Rear wall of a clean bench's work chamber. Filtered air falls through the chamber, and part of it leaves here. Heights are from the floor, depths forward from the cabinet's back.

- Sides: walls 831 mm apart, with M4 threads at depth 7.5 mm, heights 718, 940 and 1,162 mm. Allow for their tolerance and seal the joint.
- Below and above: the worktop and the filter shelf each have a rear flange whose back lies at depth 17.2 mm. M4 threads are at heights 658 and 1,219.5 mm, 127 and 381 mm either side of the middle.
- Extent: from 650 mm to just under a panel that starts at 1,227 mm.
- Screws are fitted from the back and must not project beyond it.
- Air outlet: low and across the width, above small spills on the worktop at 712 mm, and too narrow for fingers.
- Wiped daily with 70% ethanol; exposed to UV.
- One per bench, 400 a year.

Daily ethanol and UV could wear a coating, so the liner is bare 304 stainless, 1.2 mm thick and passivated.

**Air outlet.** 79 upright slots of 4 x 40 mm stand at 10 mm pitch and spread over 784 mm. They start at 731 mm, 19 mm above the worktop, so a small spill doesn't reach them. Together they open about 12,400 mm². As all are alike, one tool on a turret punch makes them, and the 6 mm webs are five times the sheet's thickness.

**Fit.** The sheet is 829 mm wide, which leaves 1 mm a side for silicone, with shims at the screws. All holes are 5.5 mm, so an M4 screw can shift 0.75 mm any way.

**Rims.** Both sides fold back 17.2 mm, as far as the cabinet's back. They stiffen the sheet and take the side screws. The upper and lower screw heads lie between them, 16 mm deep, so nothing touches the room's wall.

The liner covers the flanges from behind, so no screw head faces the work.

The model, in build123d:

```python
"""Liner."""

from math import cos, radians, tan
from build123d import *

UP, DOWN, RIGHT, LEFT, FRONT, BACK = (0, 0, 0), (180, 0, 0), (0, 90, 0), (0, -90, 0), (90, 0, 0), (-90, 0, 0)
INWARD = {-1: RIGHT, 1: LEFT}
T = 1.2
HALF, POST, DEPTH, BASE, TOP, LEAN = 495.5, 80, 725, 650, 1585, 6.5
INNER, EAVE = HALF - POST, TOP - T
FACE = Location((0, -DEPTH, BASE), (-LEAN, 0, 0))  # the leaning front: x across, y into the cabinet, z up the posts
LINER_Y = -16
BACK_Z = 1227
LINER_GAP = 1
SLOT_W = 4
SLOT_L = 40
SLOT_PITCH = 10
SLOT_Z = 751
LINER_SLOTS = 79
CEILING = 1210
CHAMBER = 30
SHELF = CEILING + CHAMBER
PANEL_N = 24
PANEL_LOW = 547
PANEL_HIGH = 912
STROKE = 330
HANGER_S = 522
HANGER_H = 44
PULLEY_S = 900
COVER_LOW = 492
LIGHT_X = 295
LIGHT_N = -26
FILTER_Y = -330
CLAMP_X = 403.5
UV_Y = -36
UV_L = 591
TRAY_SIZE = (260, 150)
TRAY_H = 12
INLET_PITCH = 60


def front_y(z, n=0):
    """The y of the plane n behind the posts' faces, at height z."""
    return -DEPTH + (z - BASE) * tan(radians(LEAN)) + n / cos(radians(LEAN))


def on_face(x, n, s, turn=UP):
    return FACE * Location((x, n, s), turn)


def both(table):
    return table[-1] + table[1]


TRAY = Plane((INNER - TRAY_H, -320, 1490), (0, -1, 0), (-1, 0, 0)).location
SENSOR = TRAY * Location((80, 10, 0))
OUTLET = Plane((INNER, -75, 867), (0, -1, 0), (-1, 0, 0)).location  # NEMA 5-15R
INLET = Plane((HALF - POST / 2, 0, 689), (-1, 0, 0), (0, 1, 0)).location  # IEC 60320 C14
BALLAST = Plane((INNER, -48, 1500), (0, 0, 1), (-1, 0, 0)).location
HOLDERS = [Location((s * UV_L / 2, UV_Y, SHELF), (0, 0, 90 - 90 * s)) for s in (-1, 1)]
PILLARS = [Location((s * CLAMP_X, FILTER_Y + y, SHELF), DOWN) for s in (-1, 1) for y in (-215, -72, 72, 215)]
LINER_TOP, LINER_LOW = ([Location((x, LINER_Y, z), BACK) for x in (-381, -127, 127, 381)] for z in (1219.5, 658))
LINER_SIDE = {s: [Location((s * (INNER - LINER_GAP - T), -7.5, z), INWARD[s]) for z in (718, 940, 1162)] for s in (-1, 1)}
ROOF_SIDE = {s: [Location((s * 445, y, TOP)) for y in (-30, -250, -470)] for s in (-1, 1)}
ROOF_FRONT = [Location((x, front_y(EAVE, PANEL_N) + 16, TOP)) for x in (-390, 0, 390)]
PANEL_TOP, PANEL_FOOT = ([on_face(x, PANEL_N, s, FRONT) for x in (-390, -130, 130, 390)] for s in (PANEL_HIGH - 9, PANEL_LOW + 8))
PULLEY_SCREWS = {s: [on_face(s * 463, 0, PULLEY_S + k, FRONT) for k in (-12, 12)] for s in (-1, 1)}
BUFFERS, BUFFER_SEAT = [on_face(s * 425, 0, HANGER_S + HANGER_H / 2 + STROKE + 9.4, FRONT) for s in (-1, 1)], 2.8
SCREWS = {  # M4 x 8, by what they fix; their seats are masked from the paint, so they earth the panels too
    "Liner": LINER_TOP + LINER_LOW + both(LINER_SIDE),
    "Roof": both(ROOF_SIDE) + ROOF_FRONT,
    "Service panel": PANEL_TOP + PANEL_FOOT,
    "Pulley bracket": both(PULLEY_SCREWS),
    "Sash buffer": [at * Pos(0, 0, BUFFER_SEAT) for at in BUFFERS],
    "Diffuser": [at * Pos(0, 0, CHAMBER + T) for at in PILLARS],
    "Inlet plate": [INLET * Location((i * INLET_PITCH / 2, j * INLET_PITCH / 2, T)) for i in (-1, 1) for j in (-1, 1)],
    "Tray": [TRAY * Location((i * (TRAY_SIZE[0] / 2 + 10), j * 55, T - TRAY_H)) for i in (-1, 1) for j in (-1, 1)],
    "Lamp holder": [at * Location((20, 0, -3), DOWN) for at in HOLDERS],
    "Outlet": [OUTLET * Location((0, j * 40, 3)) for j in (-1, 1)],
    "Ballast": [BALLAST * Location((i * 68, 0, 3)) for i in (-1, 1)],
    "Pressure sensor": [SENSOR * Location((i * 26, 0, 3)) for i in (-1, 1)],
    "Work light": [on_face(i * LIGHT_X, LIGHT_N, COVER_LOW, DOWN) for i in (-1, 1)],
}
FLOAT_M4 = 5.5


def sheet(plane, outline, flanges, t=T):
    """Base flange with edge flanges. The outline runs anticlockwise and the metal rises t above the plane.
    flanges = {edge: [(angle, length), ...]}: a positive angle folds up; sizes run to the sharp corners of the underside."""
    def setback(legs):
        return (2 * t if legs[0][0] > 0 else t) * tan(radians(abs(legs[0][0]) / 2)) if legs else 0

    points, flat = [Vector(p) for p in outline], []
    for i, p in enumerate(points):
        u, v = (p - points[i - 1]).normalized(), (points[(i + 1) % len(points)] - p).normalized()
        flat.append(p + (v * setback(flanges.get((i - 1) % len(points))) - u * setback(flanges.get(i))) / u.cross(v).Z)
    with BuildPart() as folded:
        with BuildSketch(plane):
            Polygon(*flat, align=None)
        extrude(amount=t)
        for i, legs in flanges.items():
            a, b = flat[i], flat[(i + 1) % len(flat)]
            at = plane.location * Plane((a + b) / 2, b - a, (b - a).cross(Vector(0, 0, 1))).location
            with BuildSketch(mode=Mode.PRIVATE) as section:
                Rectangle((b - a).length, t, align=(Align.CENTER, Align.MIN))
            for k, (angle, length) in enumerate(legs):
                pivot = Pos(0, 2 * t if angle > 0 else -t)
                revolve(at * section.sketch, Axis((at * pivot).position, at.x_axis.direction * -angle), abs(angle))
                at = at * pivot * Rot(-angle, 0, 0) * pivot.inverse()
                straight = length - setback(legs[k:]) - setback(legs[k + 1:])
                extrude(at * section.sketch, straight)
                at = at * Pos(0, 0, straight)
    return folded.part


def corners(x0, x1, y0, y1):
    return [(x0, y0), (x1, y0), (x1, y1), (x0, y1)]


def holes(d, places, reach=8):
    """Round holes through the wall at each place."""
    with Locations(*places):
        Cylinder(d / 2, 2 * reach, mode=Mode.SUBTRACT)


def slots(place, counts, pitch, length=SLOT_L, width=SLOT_W):
    """A field of slots that lie along the place's x."""
    with BuildSketch(mode=Mode.PRIVATE) as slot:
        SlotOverall(length, width)
    with Locations(place):
        with GridLocations(*pitch, *counts):
            add(Solid.extrude(slot.face().moved(Pos(0, 0, -3)), (0, 0, 6)), mode=Mode.SUBTRACT)


rim = [(90, T - LINER_Y)]
with BuildPart() as liner:
    add(sheet(Plane((0, LINER_Y - T, 0), (-1, 0, 0), (0, 1, 0)), corners(LINER_GAP - INNER, INNER - LINER_GAP, BASE, BACK_Z - 0.5), {1: rim, 3: rim}))
    slots(Location((0, LINER_Y, SLOT_Z), (90, 0, 90)), (1, LINER_SLOTS), (0, SLOT_PITCH))
    holes(FLOAT_M4, SCREWS["Liner"], 3)

result = liner.part
```
